- Bearing tube of a welded rocker that joins a vehicle's drive wheel and castor.
- It turns ±2.5° on a fixed 25 mm pin, whose two shoulders stand 193 mm apart. End play: 0.5 mm.
- Bushes, one at each end: 28 mm outside, sleeve 20 mm long, flange 1.5 mm thick.
- Measured from the inner shoulder, two arm plates of 12.7 mm are centred at 33 and 181 mm, and a box-section tail 38.1 mm wide at 91 mm. All three are cut to fit round the tube. The arms' flange plate, 7.9 mm thick with its top 2 mm below the pivot's axis, butts against the tube on the wheel's side, from 23 to 68 and from 146 to 191 mm, and is welded to it.
- In the tail the pivot's axis lies 32 mm under the top, whose wall is 4.8 mm; the tube must pass below that wall.
- Load: up to 6.7 kN upward, through arms and tail. The castor stands aside and the wheel also pushes sideways, so the inner bush takes up to 8 kN and the outer one pulls back.
- Yearly need: 240. Dry, dusty, greased never.

The length follows from the pin: 193 less two flanges of 1.5 mm and 0.5 mm of play leaves 189.5 mm.

Arms, flange plate and tail are welded to it, so it is S355 stock tube, 44.45 mm outside and 27 mm inside. The radius of 22.2 mm passes under the tail's top wall with 5 mm to spare. The inner bush's load bends it at the tail's middle, 80 mm away, with at most 8,000 × 80 = 640 N m, or 86 MPa.

Only the ends are bored to 28 mm, 21.5 mm deep, which is room enough for the whole sleeve. Such a bush has a radius of about 1 mm under its flange, and boring leaves only 0.3 mm of the bore's 0.8 mm chamfer, on which the flange wouldn't reach the tube's face. Each seat's mouth is therefore chamfered 1.7 mm at 45°. Between them the 27 mm bore stays clear of the pin by 1 mm.

Welding pulls the tube out of true. It is therefore faced and chamfered first, and the two seats are bored in line, and their mouths chamfered, once the rocker is welded.

CAD program (CadQuery, mm):

```python
"""Pivot tube, along z. The origin is its middle, 96.5 from the pin's inner shoulder with the end play shared equally."""

import cadquery as cq

PIVOT_BUSH = (28, 21.5, 35, 1.5)
PIVOT_TUBE = (44.45, 27)
PIVOT_TUBE_L = 189.5
SEAT_MOUTH = 1.7  # chamfer at 45 degrees, clear of the radius under the bush's flange


def pivot_tube_blank():
    return (
        cq.Workplane("XY")
        .circle(PIVOT_TUBE[0] / 2)
        .extrude(PIVOT_TUBE_L / 2, both=True)
        .faces("<Z or >Z")
        .edges()
        .chamfer(0.8)
        .faces(">Z")
        .workplane()
        .hole(PIVOT_TUBE[1])
    )


tube = (
    pivot_tube_blank()
    .faces(">Z")
    .workplane()
    .hole(PIVOT_BUSH[0], PIVOT_BUSH[1])
    .faces("<Z")
    .workplane()
    .hole(PIVOT_BUSH[0], PIVOT_BUSH[1])
    .faces("<Z or >Z")
    .edges(cq.selectors.RadiusNthSelector(0))
    .chamfer(SEAT_MOUTH)
)

result = tube
```
